A desk microphone hangs inside a frame on elastic cords. You design the ring that closes the frame at the bottom and anchors one cord.

Datum: the ring's axis, with z = 0 where it meets the rest of the frame and z pointing away from it. It lands on four 4.3 mm posts at 45°, 135°, 225° and 315° and on a 32 mm wide block at 0°, all at 48.25 mm radius. Each takes a 2.2 x 9.5 mm tapping screw along z. The stand holds the frame at the block.

The cord is 2.5 mm thick, pulls 3 N and has end stops 3.2 mm across and 4 mm long. It zigzags between your ring and four hooks on the body, at 33 mm radius and z = 21, at the posts' angles. Both ends finish at the block, at ±12°, where the block has pockets that continue yours. Cords are fitted by hand without tools.

The hooks reach 37 mm radius and need 5 mm of free movement. 300,000 a year.

Four hooks and two ends at the block leave three turning points on the ring, at 90°, 180° and 270°. I mould the ring in glass-filled nylon, 104 mm outside, 89 mm inside and 5 mm high, which clears the hooks by 7.5 mm.

It is a channel with 1.9 mm walls, open toward z = 0, so most of the section stays even and comes off a plain core. The floor is 3.2 mm thick from 20° to 61° on both sides of the block, where the ring is twisted most. Between each end's pocket and the channel, 6.5 mm of ring is solid, 5 mm high, and may sink; look there on the first mouldings. At each turning point the cord dips through a slot, passes round an arched rib and comes back out through a second slot. The arch has a 45 mm radius, so the cord isn't kinked there. But where it leaves a slot or keyhole for a hook, it turns by 50° to 57°, and square edges there would chafe it. So the edges it bears on have a 0.5 mm radius on the face toward the hooks. So do both ends of each arch, on the channel side, where the pull bends the cord up into the slots. Only the keyholes' wide ends stay square, as the cord leaves them once it's fitted. The hooks pull the cord inward, so the inner wall stands up to 0.9 mm beyond the z = 0 face there as a guard.

Each end hangs in a keyhole: 3.6 mm wide to pass the stop, then 2.4 mm to hold it. The cord's own pull keeps it at the narrow end.

Screw heads sink 2 mm into counterbores. With 3 mm of ring under them, 6.5 mm of screw is left for the post.

The model, in FreeCAD:

```python
"""Lower ring. It meets the rest of the frame at z = 7, which is the brief's z = 0; z points away from the frame."""

import math

import FreeCAD as App
import Part
from FreeCAD import Vector

DRAFT = 1
RING_R, RING_IN, RING_Z, RING_H, RING_WALL = 52, 44.5, 7, 5, 1.9
RING_MID, RING_TOP = (RING_R + RING_IN) / 2, RING_Z + RING_H
RING_FLOOR = RING_TOP - RING_WALL
DIAGONALS = [45, 135, 225, 315]  # posts and hooks
SADDLES, SADDLE_R, SADDLE_Z, SLOT_FROM, SLOT_TO = [90, 180, 270], 45, 7.9, 17, 27
RING_SCREWS = [0, *DIAGONALS]
ANCHOR = 12
CORD_D = 2.5
CRIMP_D = 3.2
EDGE_R = 0.5  # where the cord turns over an edge

ORIGIN, X_AXIS, Z_AXIS = Vector(0, 0, 0), Vector(1, 0, 0), Vector(0, 0, 1)


def polar(r, angle):
    return r * math.cos(math.radians(angle)), r * math.sin(math.radians(angle))


def revolved(points, start, end):
    """A profile of (radius, z) points, turned about the z axis from start to end."""
    wire = Part.makePolygon([Vector(r, 0, z) for r, z in [*points, points[0]]])
    return Part.Face(wire).revolve(ORIGIN, Z_AXIS, end - start).rotated(ORIGIN, Z_AXIS, start)


def ring_sector(inner, outer, start, end, bottom, height):
    points = [
        (inner, bottom),
        (outer, bottom),
        (outer, bottom + height),
        (inner, bottom + height),
    ]
    return revolved(points, start, end)


def drafted_sector(inner, outer, start, end, bottom, height, taper):
    """A ring sector whose four sides lean inward toward its top."""
    inset = height * math.tan(math.radians(taper))
    points = [
        (inner, bottom),
        (outer, bottom),
        (outer - inset, bottom + height),
        (inner + inset, bottom + height),
    ]
    sector = revolved(points, start - 1, end + 1)
    for angle, side in ((start, -1), (end, 1)):  # trim the ends to their draft
        trim = Part.makeBox(20, 2, 20, Vector(RING_MID - 10, side - 1, -10))
        trim.rotate(ORIGIN, X_AXIS, side * taper)
        trim.rotate(ORIGIN, Z_AXIS, angle)
        trim.translate(Vector(0, 0, bottom))
        sector = sector.cut(trim)
    return sector


def saddle_arch(r, width, crest, top):
    cylinder = Part.makeCylinder(SADDLE_R, 20, Vector(RING_MID - 10, 0, crest + SADDLE_R), X_AXIS)
    return ring_sector(r, r + width, -SLOT_FROM, SLOT_FROM, top - RING_H, RING_H).common(cylinder)


def slot_pair(inner, outer):
    """The slots on both sides of a saddle. The floor left between them carries on the arch and ends in a radius."""
    half = (RING_MID + 1) * math.sin(math.radians(SLOT_FROM))
    block = Part.makeBox(12, 2 * half, 2 * RING_H, Vector(RING_MID - 6, -half, RING_TOP - RING_H))
    floor = Part.makeCylinder(
        SADDLE_R, 20, Vector(RING_MID - 10, 0, SADDLE_Z - 0.02 + SADDLE_R), X_AXIS
    ).common(block)
    ends = [
        e
        for e in floor.Edges
        if abs(e.CenterOfMass.x - RING_MID) < 0.01 and e.CenterOfMass.z < RING_TOP
    ]
    floor = floor.makeFillet(EDGE_R, ends)
    return ring_sector(inner, outer, -SLOT_TO, SLOT_TO, RING_FLOOR, RING_WALL).cut(floor)


def ring():
    """A channel, open toward the rest of the frame, with three saddles for the cord and a keyhole over a pocket for each of its ends."""
    inner, outer = RING_IN + RING_WALL, RING_R - RING_WALL
    rib = saddle_arch(RING_MID - 0.7, 1.4, SADDLE_Z, RING_FLOOR + 0.5)
    guard = saddle_arch(RING_IN, RING_WALL, SADDLE_Z - 1.8, RING_Z)
    saddle = rib.fuse(guard)
    slots = slot_pair(inner + 0.07, outer - 0.07)

    inset = RING_H * math.tan(math.radians(DRAFT))
    section = [
        (RING_IN, RING_Z),
        (RING_R, RING_Z),
        (RING_R - inset, RING_TOP),
        (RING_IN + inset, RING_TOP),
    ]
    part = revolved(section, 0, 360)
    part = part.makeFillet(0.9, [e for e in part.Edges if e.CenterOfMass.z > RING_TOP - 0.01])
    part = part.cut(drafted_sector(inner, outer, 22, 338, RING_Z, RING_FLOOR - RING_Z, DRAFT))

    for s in (-1, 1):  # a thicker floor where the ring is twisted most
        start, end = sorted((s * 20, s * 61))
        part = part.fuse(ring_sector(inner - 0.5, outer + 0.5, start, end, RING_FLOOR - 1.3, 1.3))
    for s in (-1, 1):
        start, end = sorted((s * 3.5, s * (ANCHOR + 2.3)))
        part = part.cut(
            drafted_sector(inner - 0.1, outer + 0.1, start, end, RING_Z, RING_FLOOR - RING_Z, 0.6)
        )

    for a in SADDLES:
        part = part.fuse(saddle.rotated(ORIGIN, Z_AXIS, a))
    for a in SADDLES:
        part = part.cut(slots.rotated(ORIGIN, Z_AXIS, a))

    # the cord's pull keeps its stop from the wide end
    for half, near, far in ((CORD_D / 2 - 0.05, 8, ANCHOR + 2), (CRIMP_D / 2 + 0.2, 4, 9)):
        if half > CRIMP_D / 2:  # before the wide ends are cut, round every edge on the top face but the ring's own two circles
            edges = [e for e in part.Edges if e.CenterOfMass.z > RING_TOP - 0.01]
            part = part.makeFillet(EDGE_R, [e for e in edges if e.CenterOfMass.Length > RING_IN])
        for s in (-1, 1):
            start, end = sorted((s * near, s * far))
            part = part.cut(
                ring_sector(RING_MID - half, RING_MID + half, start, end, RING_FLOOR, RING_WALL)
            )
    return part


lower = ring()
for a in DIAGONALS:
    post = Part.makeCone(3.3, 3.4, RING_FLOOR - RING_Z, Vector(*polar(RING_MID, a), RING_Z))
    lower = lower.fuse(post)
lower = lower.removeSplitter()
for a in RING_SCREWS:
    x, y = polar(RING_MID, a)
    lower = lower.cut(Part.makeCylinder(1.2, RING_H, Vector(x, y, RING_Z)))
    lower = lower.cut(Part.makeCylinder(2.3, 2, Vector(x, y, RING_TOP - 2)))

result = lower
Part.show(result)
```
